A stepper motor hangs behind a robot's lift and travels over the bridge with it. Design the hood over motor and belt. Datum: bench top z = 0, head's middle w = 0, x to the rear.

- Front cover: ends at x = -113; outer faces w = ±46.6, top z = 784.
- Spacer: side face w = -45, M4 thread at x = -106, z = 710.
- Crown plate: side faces w = ±45, rear edge x = 17, z = 730 to 750. The motor's pocket opens its -w side from x = -56 to 5, z = 730 to 746.
- Motor: 56 mm square, centred x = -25.6, z = 674 to 746, with sockets reaching w = -40. Its pulley tops out at z = 772.
- Bridge roof: screw heads to z = 672.2.
- A chain bracket stands behind the crown from x = 17 and covers most of the back.
- A flat cheek, joined permanently, closes the +w side from w = 45.1 outward.

The motor runs warm over two shifts. Quantity: 200 a year.

The hood must be 110 mm tall but only 93 mm wide. A channel with sides longer than its web is awkward to fold, because the first side gets in the way of the second. So only the -w side is folded down from the top, and the cheek on the other side is welded on before powder coating.

The sheet is 1.5 mm steel, laser-cut. Its lower edge at z = 674 passes 1.8 mm above the bridge's screw heads. The top lies flush with the front cover, with a 0.5 mm seam between them.

At the rear the top folds into a slope, 14 mm back and 32 mm down, ending at z = 752 just above the crown. Below that the back stays open for the chain bracket. Six slots of 50 x 2 mm in the side, from z = 717 to 772, let warm air out. Two of them lie against the crown plate's edge, 0.1 mm behind the sheet: it covers the front half of the slot at z = 739, and 1.25 mm of the width of the one at z = 750. So the six open about as much as five would. Two are clear below the crown, beside the motor, and two above it, beside the belt. One 4.5 mm hole takes the screw into the spacer.

The model, in build123d:

```python
"""Motor hood."""

import math
from build123d import *

def row(middle, pitch, count):
    return [middle + pitch * (k - (count - 1) / 2) for k in range(count)]


CLEAR = {3: 3.4, 4: 4.5, 5: 5.5, 6: 6.6, 8: 9.0}
T = 1.5  # all covers
BEND_R = 1.5
BEND = T + BEND_R  # outside radius of a fold
SEAM = 0.5
VENT_W, VENT_PITCH, VENT_COUNT = 2, 10.5, 6
CORNER_R = 5.5  # a window's corners, unless told; the vents are narrower than twice this, so they become slots
HOUSING_HALF = 46.6
HOUSING_SEAM = -113
HOUSING_REAR = 17
HOUSING_EAVE = 674
HOUSING_TOP = 784
HOUSING_CHAMFER = (14, 32)
HOOD_FRONT, HOOD_CREST, HOOD_LOW = HOUSING_SEAM + SEAM, HOUSING_REAR - HOUSING_CHAMFER[0], HOUSING_TOP - HOUSING_CHAMFER[1]
HOUSING_VENT = (-56, 744.5, 50)  # x, z, length
HOUSING_IN = HOUSING_HALF - T
HOOD_SCREW = (-106, 710)
CUT = Mode.SUBTRACT
DOWN = (Align.CENTER, Align.CENTER, Align.MAX)


def on(way, level, points):
    """Places on the face that looks toward way at that level; a point gives the other two of x, y, z."""
    k = "XYZ".index(way[1])
    normal = [0, 0, 0]
    normal[k] = 1 if way[0] == "+" else -1
    return [Location(Plane(origin=(*p[:k], level, *p[k:]), x_dir=(0, 1, 0) if k == 0 else (1, 0, 0), z_dir=normal)) for p in points]


def toward(side, axis):
    return ("+" if side > 0 else "-") + axis


def across(axis, level):
    """A sketch plane whose two coordinates are the other two of x, y, z. It extrudes toward +x, -y or +z."""
    return {"X": Plane.YZ.offset(level), "Y": Plane.XZ.offset(-level), "Z": Plane.XY.offset(level)}[axis]


def drill(places, d, depth):
    with Locations(*places):
        Cylinder(d / 2, depth, align=DOWN, mode=CUT)


def window(places, length, width, depth, radius=CORNER_R):
    """A pocket with round corners; a slot if the radius is half its width or more."""
    with BuildSketch(*[Plane(p) for p in places]) as opening:
        if 2 * radius < width:
            RectangleRounded(length, width, radius)
        else:
            SlotOverall(length, width)
    extrude(opening.sketch, amount=-depth, mode=CUT)


def vents(places, length):
    window([p * Pos(0, v) for p in places for v in row(0, VENT_PITCH, VENT_COUNT)], length, VENT_W, T)


def fold(axis, span, corners):
    """Sheet folded all one way, through its outside corners as seen along axis, drawn over the span."""
    points = [Vector(p) for p in corners]
    ways = [(b - a).normalized() for a, b in zip(points, points[1:])]
    hand = math.copysign(1, ways[0].cross(ways[1]).Z)
    inward = [Vector(-w.Y, w.X) * hand for w in ways]
    mitres = [inward[0], *((a + b) / (1 + a.dot(b)) for a, b in zip(inward, inward[1:])), inward[-1]]
    inside = [p + m * T for p, m in zip(points, mitres)]
    with BuildSketch(across(axis, max(span) if axis == "Y" else min(span))) as section:
        with BuildLine():
            FilletPolyline(*points, radius=BEND)
            FilletPolyline(*inside, radius=BEND_R)
            Line(points[0], inside[0])
            Line(points[-1], inside[-1])
        make_face()
    extrude(section.sketch, amount=max(span) - min(span), dir=across(axis, 0).z_dir)


def hood_side(side):
    vents(on(toward(side, "Y"), side * HOUSING_HALF, [HOUSING_VENT[:2]]), HOUSING_VENT[2])
    drill(on(toward(side, "Y"), side * HOUSING_HALF, [HOOD_SCREW]), CLEAR[4], T)


with BuildPart() as hood:
    fold("X", (HOOD_FRONT, HOOD_CREST - BEND), [(-HOUSING_HALF, HOUSING_EAVE), (-HOUSING_HALF, HOUSING_TOP), (HOUSING_IN, HOUSING_TOP)])
    fold("Y", (BEND + SEAM - HOUSING_HALF, HOUSING_IN), [(HOOD_CREST - 10, HOUSING_TOP), (HOOD_CREST, HOUSING_TOP), (HOUSING_REAR, HOOD_LOW)])
    with BuildSketch(across("Y", -HOUSING_IN)):
        Polygon((HOOD_CREST - BEND, HOUSING_EAVE), (HOUSING_REAR, HOUSING_EAVE), (HOUSING_REAR, HOOD_LOW), (HOOD_CREST + T, HOUSING_TOP - BEND - SEAM),
                (HOOD_CREST - BEND, HOUSING_TOP - BEND - SEAM), align=None)
    extrude(amount=T)
    hood_side(-1)

result = hood.part
```
